A drone's fuel cell module needs a base from which its heavy units hang. The datum is the centre of this part's upper face.

- Two stacks hang below. Their M4 threads lie at x = ±87, y = ±45 and ±103 mm. Each weighs 2.6 kg with its fans and converter, which sit outboard and bring its centre of mass to about y = ±97.
- Two brackets carry the whole module from above, by M4 screws at (±58, ±98).
- The housing is held by M4 screws from above at (±75, ±103).
- A controller on top has M3 threads at (-39, 0) and (5, 0).
- A gas manifold below has them at (21, 0) and (43, 0). Its 10 mm elbow points up through this part at (32, 0), and its body is 30 x 14 mm. The elbow's outlet, above this part, reaches to y = -8.5 and is put through from below with it.
- The stacks draw their air down through this part, into the gap between them, which runs from y = -32 to 32.
- Landing shock is 3 g. The air is warm and moist.
- 50 a year.

All the fixings lie on one level, so the deck is a flat plate, laser-cut with large openings. I use 4 mm 5052-H32: it resists moisture bare, and is thick enough to tap M4 for the brackets and the housing. That saves eight nuts in places that are hard to reach.

The plate measures 184 x 232 mm. An opening 164 mm wide on each side of a 12 mm middle bar lets air down between the stacks, and continues over them to save weight. Solid corners keep the threads for the brackets close to the outer stack screws.

The side rails are 10 mm wide. At 3 g a stack pulls with 2.6 x 9.81 x 3 = 76.5 N. Its centre of mass lies 52 mm outboard of the inner screws, and the outer ones lie 58 mm outboard of them. Each outer screw so carries 76.5 x 52 / 58 / 2 = 34 N, and each inner one 4 N. The outer ones sit 29 mm to the side of the brackets' screws, which gives 990 N mm. Across the 25 mm corner, less the 4 mm thread, that is 18 MPa. The inner ones sit 46 mm from the solid corners, which gives 184 N mm, or 13 MPa across the 4.5 mm hole. Both are well below yield.

The middle bar widens to 26 mm round the manifold's screws and elbow.

CAD program (CadQuery, mm):

```python
"""Module deck."""

import cadquery as cq

CLEAR = {2: 2.4, 3: 3.4, 4: 4.5}  # clearance holes


def four(x, y):
    return [(x, y), (-x, y), (-x, -y), (x, -y)]


TRUSS_X = 58
TRUSS_BOLT_Y = 98
DECK_X, DECK_Y, DECK_T = 92, 116, 4
DECK_WINDOW = [(82, 6, 5), (82, 91, 8), (50, 91, 4), (50, 110, 5)]  # x, y, corner radius
STACK_Y = 74
END_T = 10
STACK_SCREWS = four(DECK_X - END_T / 2, 29)
BRAIN_X = -17
BRAIN_SCREWS = [(-22, 0), (22, 0)]
MANIFOLD_X = 32
MANIFOLD_SCREWS = [(-11, 0), (11, 0)]
GAS_D = 10
HOUSING_BOLT = (75, 103)


def pad(x, y, w, h, r):
    """A rounded rectangle, as thick as the deck."""
    return cq.Workplane("XY").center(x, y).rect(w, h).extrude(-DECK_T).edges("|Z").fillet(r)


def mirrored(half):
    """A loop that is symmetric about the sketch's y axis."""
    return half + [(-x, y) for x, y in half[::-1]]


def about(centre, points):
    return [(centre[0] + x, centre[1] + y) for x, y in points]


DECK_TAPPED = four(TRUSS_X, TRUSS_BOLT_Y) + four(*HOUSING_BOLT)
DECK_STACK = about((0, STACK_Y), STACK_SCREWS) + about((0, -STACK_Y), STACK_SCREWS)
DECK_SMALL = about((BRAIN_X, 0), BRAIN_SCREWS) + about((MANIFOLD_X, 0), MANIFOLD_SCREWS)
MANIFOLD = (30, 14, 22)

# air inlets
window = (
    cq.Workplane("XY")
    .polyline(mirrored([(x, y) for x, y, r in DECK_WINDOW]))
    .close()
    .extrude(-DECK_T)
)
for x, y, r in DECK_WINDOW:
    window = (
        window.edges("|Z")
        .filter(lambda e: abs(abs(e.Center().x) - x) < 0.01 and abs(e.Center().y - y) < 0.01)
        .fillet(r)
    )

deck = (
    cq.Workplane("XY")
    .rect(2 * DECK_X, 2 * DECK_Y)
    .extrude(-DECK_T)
    .edges("|Z")
    .fillet(4)
    .cut(window)
    .cut(window.mirror("XZ"))
    .union(pad(MANIFOLD_X, 0, MANIFOLD[0] + 2, 26, 5))
)
deck = (
    deck.faces(">Z")
    .workplane(origin=(0, 0, 0))
    .pushPoints(DECK_TAPPED)
    .hole(4)
    .pushPoints(DECK_STACK)
    .hole(CLEAR[4])
    .pushPoints(DECK_SMALL)
    .hole(CLEAR[3])
)
deck = deck.cut(pad(MANIFOLD_X, -1.5, GAS_D + 1, GAS_D + 5, 1))  # for the manifold's elbow

result = deck
```
